Upright web of a pod with motor, battery, wheel and tail boom; eight a year. Datum: wing's leading edge and underside; (x aft, z up), mm.

- Motor: M4 at (−1114, 159), (−1114, 191).
- Battery: 356 × 72, centre (−663, 90), falling aft 17°, on a tabbed floor; two 20 mm straps round both, 87 ahead of its centre and 93 behind.
- Boom socket: 62 tube, z −68, x −201 to 1100.
- Wing: M5 at x 332, 352, 642, 662, z −16; each pair through an aluminium plate, 40 × 26 × 2, glued to the web's right face.
- Wheel: 150, axle (120, −435); M5 at (96, −307), (144, −307), (108, −247), (132, −247).
- Half bulkheads: x −1099, −900, −200, 120, 314.5, 624.5, 1050; tie at (120, −225).
- Stiffeners: tabs 240 apart about (−55, −282) at −4.5°, (470, −286) at 1.5°.
- Fairing floor: z −464 at x 25, −445 at x 300.
- Shell top/bottom: 215/−116 at x −560, 61/−320 at −60, 8/−228 at 1100; rails 8 deep inside.

Landing: 760 N up, 190 aft, 100 sideways.

Nearly all of the load lies in one plane, so the web is a flat sheet of 3 mm aircraft plywood, laser-cut. Slots for tabs place the bulkheads, battery floor, tie and stiffeners without a jig.

The wheel sets the strength. About the rear wing screws, 760 × 532 / 310 = 1,300 N comes on the front pair. On two 5 mm screws in 3 mm of wood, that bears with 43 MPa. Birch plywood is good for only about 30 in compression, so the aluminium plate over each pair must be glued on before the screws are loaded: over its 980 mm², 1,300 N is 1.3 MPa in the glue.

Windows lighten the web, with 15 mm rims left along the rails and the boom socket. Between wheel and wing the opening is a 140 mm circle, since that bay passes the wheel's load upward and a round hole leaves broad corners.

The socket's slot starts 12 behind the tube's front end, so a notch in the tube fits over the web and stops it turning. Around the tyre I leave 5 mm. Two fingers reach down ahead of the wheel and behind it to carry the fairing's floor.

The part in CadQuery (millimetres):

```python
"""Outer keel, drawn flat from the brief's datum: X aft, Y up (the brief's z), Z to the left from the middle of the sheet."""

import math
from itertools import pairwise
import cadquery as cq

SIDES = (-1, 1)                     # left, right
BOND = 0.15                         # glue line between a frame and its skin
SLIP = 0.2                          # play of a tube in a cut hole
FOAM, THIN_PLY, PLY, KEEL, LOAD_PLY = 3, 1.5, 2, 3, 3       # ribs, webs, load ribs and formers, keels, load formers
SHARP_EDGE = 1112
AEROFOIL = [(SHARP_EDGE, 0, 0), (770, 84, 2500), (550, 119, 2200), (350, 132, 1700), (190, 126, 700), (85, 102, 300),
            (24, 71, 110), (-6, 40, 22), (14, 13, 30), (90, 0, 550), (160, 0, 0)]       # corners: x, z, radius
MAIN_SPAR = (330, 64)
REAR_SPAR = (640, 52)
HANGER_BOLT_AT = (12, -16)
HANGER_PITCH = 20
MAIN_BOLTS, REAR_BOLTS = ([(x + HANGER_BOLT_AT[0] + way * HANGER_PITCH / 2, HANGER_BOLT_AT[1]) for way in SIDES] for x, _ in (MAIN_SPAR, REAR_SPAR))
SWAY_AHEAD = 15.5
SPIGOTS = (MAIN_SPAR[0] - SWAY_AHEAD, REAR_SPAR[0] - SWAY_AHEAD)
POD_WALL = 0.45
THRUST_Z, NOSE_X, POD_END = 175, -1150, 1100
OUTER_POD = [(NOSE_X, 131, 219, 44, THRUST_Z), (-1060, 78, 256, 66, 170), (-950, 28, 277, 85, 161), (-870, 3, 282, 90, 151),
             (-730, -38, 270, 90, 110), (-560, -116, 215, 90, 58), (-400, -202, 132, 90, 9), (-230, -272, 86, 90, -42),
             (-60, -320, 61, 90, -84), (170, -342, 45, 90, -105), (450, -322, 30, 90, -105), (780, -268, 17, 88, -100), (POD_END, -228, 8, 84, -95)]
LOFT_STEP, ARCH_LEAN = 50, 0.05
WHEEL_X = 120                       # the main wheel stands in the front of its spat instead of the middle, against nosing over
NOSE_FORMER, BAY_FORMER = -1099, -900
OUTER_FORMERS = (NOSE_FORMER, BAY_FORMER, -200, WHEEL_X, *SPIGOTS, 1050)
SPINE_FROM = -201
LOAD_RIM = 18
FORMER_TAB = 14
KEEL_RIM = 15
SADDLE_GAP = 1
RAIL = (10, 8)
TOP, BELLY = 1, 0
BAY_CENTRE, BAY_TILT, BAY_CLEAR = (-560, 58), -17, 54                 # battery bay
NOSE_WINDOWS = [(-1075, -1002, 0), (-988, -915, 0), (-380, -215, 1), (-885, -715, -1), (-700, -540, -1), (-525, -380, -1)]
OUTER_WINDOWS = [*NOSE_WINDOWS, (-365, -215, -1), (-185, -20, 2), (-185, -15, 0), (0, 80, 0), (330, 465, 0), (480, 610, 0), (640, 830, 0), (845, 1035, 0)]
LEG_WINDOW_D, LEG_WINDOW_AT = 140, (228, -198)                        # round, since this bay carries the wheel's load to the main hanger
STRINGER_TAB = 10
STRINGER_TAB_PITCH = 240
STRINGERS = [((-55, -282), -4.5), ((470, -286), 1.5)]                 # ahead of the wheel and behind it
PACK, PACK_AT, STRAPS, STRAP = (356, 72, 80), -108, (-195, -15), (20, 1)
PACK_LIFT = 3
TRAY_TABS = (-315, PACK_AT, 110, 320)
TRAY_TAB = 20
MOTOR_X = -1130
MOUNT_PLATE = 3
MOUNT_BOLTS = (-16, 16)
MOUNT_BOLT_X = 16
MOUNT_SCREWS = [(MOTOR_X + MOUNT_BOLT_X, THRUST_Z + dz) for dz in MOUNT_BOLTS]
AXLE = (WHEEL_X, -435)
WHEEL_D = 150
LEG_TOP = 200
LEG_BOLTS = [(-24, 128), (24, 128), (-12, 188), (12, 188)]            # from the axle
LEG_NOTCH = AXLE[1] + LEG_TOP + 1   # the former over the wheel is cut away for the legs up to here
FORMER_TIE, FORMER_TIE_AT = (60, LOAD_RIM), (WHEEL_X, LEG_NOTCH + LOAD_RIM / 2)       # one on each of its faces
SPAT_ROWS = [(-453, 215, 33, 2.6), (-300, 335, 36, 1.9)]              # z, half length, half width, fullness
SPAT_RAKE = 4                       # its floor rises aft, and clears the runway by 45 when the tail is down
SPAT_FLOOR_X = 230
KEEL_FLOOR = SPAT_ROWS[1][0] + 3
FINGER_ENDS, FINGER_TIP, FINGER_FLARE = (25, 300), 18, 10             # the keel's two fingers, where they stand on the spat's floor
BOOM_Z = -68
SOCKET_D = 62
SOCKET_KEY = 12
BOLT_HOLE = 5.5
SPAT_FLOOR = cq.Location((SPAT_FLOOR_X, SPAT_ROWS[0][0], 0), (0, 0, 1), SPAT_RAKE)


def inset(corners, depth):
    """The same corners, so much further inside; they run from the tail over the top and round the nose."""
    points = [cq.Vector(x, z, 0) for x, z, _ in corners]
    normals = [cq.Vector(a.y - b.y, b.x - a.x, 0).normalized() for a, b in pairwise(points)]
    moved = [p + (m + n) * (depth / (1 + m.dot(n))) for p, m, n in zip(points, [normals[0], *normals], [*normals, normals[-1]])]
    return [(p.x, p.y, radius and radius - depth) for p, (_, _, radius) in zip(moved, corners)]


def rounded(corners):
    """Lines through corners (x, y, radius), joined by tangent arcs."""
    points = [cq.Vector(x, y, 0) for x, y, _ in corners]
    line = cq.Workplane("XY").moveTo(points[0].x, points[0].y)
    for a, b, c, (_, _, radius) in zip(points, points[1:], points[2:], corners[1:]):
        back, on = (a - b).normalized(), (c - b).normalized()
        half = back.getAngle(on) / 2
        tangent = radius / math.tan(half)
        start, end = b + back * tangent, b + on * tangent
        middle = b + (back + on).normalized() * (radius * (1 / math.sin(half) - 1))
        line = line.lineTo(start.x, start.y).threePointArc((middle.x, middle.y), (end.x, end.y))
    return line.lineTo(points[-1].x, points[-1].y)


def smooth(rows, x):
    """The row at x, on curves that pass through the given rows and never overshoot them."""
    rates = [[(v - u) / (b[0] - a[0]) for u, v in zip(a, b)] for a, b in pairwise(rows)]
    slopes = [rates[0], *([2 * p * q / (p + q) if p * q > 0 else 0 for p, q in zip(a, b)] for a, b in pairwise(rates)), rates[-1]]
    k = min(max(sum(row[0] <= x for row in rows) - 1, 0), len(rows) - 2)
    step = rows[k + 1][0] - rows[k][0]
    t = (x - rows[k][0]) / step
    return [(1 + 2 * t) * (1 - t) ** 2 * a + t * (1 - t) ** 2 * step * p + t * t * (3 - 2 * t) * b + t * t * (t - 1) * step * q
            for a, b, p, q in zip(rows[k], rows[k + 1], slopes[k], slopes[k + 1])]


def steps(start, end, step=LOFT_STEP):
    count = round((end - start) / step)
    return [start + (end - start) * k / count for k in range(count + 1)]


def pod_row(x, depth=0):
    """Bottom, top, half width and widest line at x, so far under the outer surface."""
    here, ahead, behind = (smooth(OUTER_POD, x + dx) for dx in (0, -1, 1))
    bottom, top, width = [here[k] + way * depth * math.hypot(1, (behind[k] - ahead[k]) / 2) for k, way in ((1, 1), (2, -1), (3, -1))]
    return bottom, top, width, here[4]


def saddle():
    """The wing's seat, from above its nose to behind its trailing edge."""
    (x, z, _), *rest = inset([*AEROFOIL[6:-1], (SHARP_EDGE + 40, 0, 0)], -SADDLE_GAP)
    line = rounded([(x + 30, z + 31, 0), *rest])
    return line.lineTo(rest[-1][0], 150).lineTo(x + 30, 150).close().extrude(KEEL, both=True)


def rail_height(seam, x, depth=0):
    """Of the face of a seam's rail that the shells lap on, or so much further in."""
    wall, way = BOND + POD_WALL, SIDES[seam]
    row = pod_row(x, wall)
    rise = RAIL[0] / 2 / row[2]
    return row[3] + way * (abs(row[seam] - row[3]) - ARCH_LEAN * RAIL[0] / 2) * math.sqrt(1 - rise ** 2) + pod_row(x, wall + depth)[seam] - row[seam]


def rail_line(seam, depth=0):
    points = [cq.Vector(x, rail_height(seam, x, depth), 0) for x in steps(NOSE_X, POD_END)]
    return cq.Edge.makeSpline(points, parameters=list(range(len(points))))


def former_thickness(x):
    return LOAD_PLY if x == WHEEL_X or x in SPIGOTS else PLY


def tab_height(x):
    """Where a former's tab enters the keel: under the boom's socket, where there is one."""
    if x < SPINE_FROM:
        return round(smooth(OUTER_POD, x)[4])
    return BOOM_Z - SOCKET_D / 2 - KEEL_RIM - FORMER_TAB / 2


def keel_window(start, end, place):
    corners = []
    for x in (start, end):
        bottom, top = (rail_height(seam, x, RAIL[1] + KEEL_RIM) for seam in (BELLY, TOP))
        bay = BAY_CENTRE[1] + (x - BAY_CENTRE[0]) * math.tan(math.radians(BAY_TILT))
        bottom = max(bottom, KEEL_FLOOR + KEEL_RIM)
        low, high = {1: (bay + BAY_CLEAR, top), -1: (bottom, bay - BAY_CLEAR - 4), 2: (BOOM_Z + SOCKET_D / 2 + KEEL_RIM, top),
                     0: (bottom, BOOM_Z - SOCKET_D / 2 - KEEL_RIM if x > SPINE_FROM else top)}[place]
        corners.append([(x, round(low)), (x, round(high))])
    outline = [corners[0][0], *corners[1], corners[0][1]]
    return cq.Workplane("XY").polyline(outline).close().extrude(KEEL, both=True).edges("|Z").fillet(8)


TRAY_MIDDLE = -(PACK[1] + THIN_PLY) / 2


def slots(plane, points, length, height):
    """Cutters for rectangular openings through the sheet."""
    return plane.pushPoints(points).rect(length, height).extrude(KEEL, both=True)


def holes(points, diameter):
    """Cutters for round openings through the sheet."""
    return cq.Workplane("XY").pushPoints(points).circle(diameter / 2).extrude(KEEL, both=True)


def keel_outline():
    """Its edges carry the rails, which tie it to the shells, except under the wing and along the belly from x -110 to 615."""
    front, spine_start = MOTOR_X + MOUNT_PLATE, SPINE_FROM + SOCKET_KEY
    belly, top = (rail_line(seam, RAIL[1] + BOND / 2) for seam in (BELLY, TOP))
    outline = cq.Wire.assembleEdges([
        belly,
        cq.Edge.makeLine(belly.endPoint(), top.endPoint()),
        top,
        cq.Edge.makeLine(top.startPoint(), belly.startPoint()),
    ])
    keel = cq.Workplane("XY").add(outline).toPending().extrude(KEEL / 2, both=True)
    keel = keel.intersect(
        cq.Workplane("XY").box(POD_END - front, 1000, 2 * KEEL, centered=(False, False, True)).translate((front, KEEL_FLOOR, 0))
    )
    keel = keel.cut(saddle())
    for window in OUTER_WINDOWS:
        keel = keel.cut(keel_window(*window))

    bay = cq.Workplane("XY", origin=(*BAY_CENTRE, 0)).transformed(rotate=(0, 0, BAY_TILT))
    tray_slot = PLY + SLIP
    keel = (
        keel
        .cut(slots(bay, [(PACK_AT, PACK_LIFT / 2)], PACK[0] + 2, PACK[1] + PACK_LIFT))
        .cut(slots(bay, [(s, TRAY_MIDDLE - THIN_PLY / 2 + tray_slot / 2) for s in TRAY_TABS], TRAY_TAB + SLIP, tray_slot))
        .cut(slots(bay, [(s, -PACK[1] / 2) for s in STRAPS], STRAP[0] + 3, 2 * THIN_PLY + 4 * STRAP[1]))
    )

    sheet = cq.Workplane("XY")
    spine_length = POD_END - spine_start + SLIP
    keel = keel.cut(slots(sheet, [(spine_start + spine_length / 2, BOOM_Z)], spine_length, SOCKET_D + SLIP))
    for x in OUTER_FORMERS:
        keel = keel.cut(slots(sheet, [(x, tab_height(x))], former_thickness(x) + SLIP, FORMER_TAB + SLIP))
    return keel.cut(holes(MOUNT_SCREWS, 4.5)).cut(holes(MAIN_BOLTS + REAR_BOLTS, BOLT_HOLE))


def on_floor(x):
    return (SPAT_FLOOR * cq.Location((x - SPAT_FLOOR_X, FOAM, 0))).toTuple()[0][:2]


front, rear = FINGER_ENDS
front_finger = [(front - FINGER_FLARE, KEEL_FLOOR + 1), on_floor(front), on_floor(WHEEL_X)]
rear_finger = [(rear - FINGER_TIP - FINGER_FLARE, KEEL_FLOOR), on_floor(rear - FINGER_TIP), on_floor(rear), (rear + FINGER_FLARE, KEEL_FLOOR + 1)]
fingers = (                         # two fingers carry the spat
    cq.Workplane("XY")
    .polyline([*front_finger, (WHEEL_X, AXLE[1] + WHEEL_D / 3), *rear_finger])
    .close()
    .extrude(KEEL / 2, both=True)
    .edges(cq.selectors.NearestToPointSelector((*rear_finger[0], 0)))
    .fillet(8)
)

keel = (
    keel_outline()
    .union(fingers)
    .cut(holes([LEG_WINDOW_AT], LEG_WINDOW_D))
    .cut(holes([AXLE], WHEEL_D + 10))
    .cut(holes([(AXLE[0] + dx, AXLE[1] + dz) for dx, dz in LEG_BOLTS], BOLT_HOLE))
)
for at, tilt in STRINGERS:
    stringer = cq.Workplane("XY", origin=(*at, 0)).transformed(rotate=(0, 0, tilt))
    keel = keel.cut(slots(stringer, [(way * STRINGER_TAB_PITCH / 2, 0) for way in SIDES], STRINGER_TAB + SLIP, PLY + SLIP))
keel = keel.cut(slots(cq.Workplane("XY"), [FORMER_TIE_AT], LOAD_PLY + 2 * PLY + SLIP, FORMER_TIE[1] + SLIP))

result = keel
```
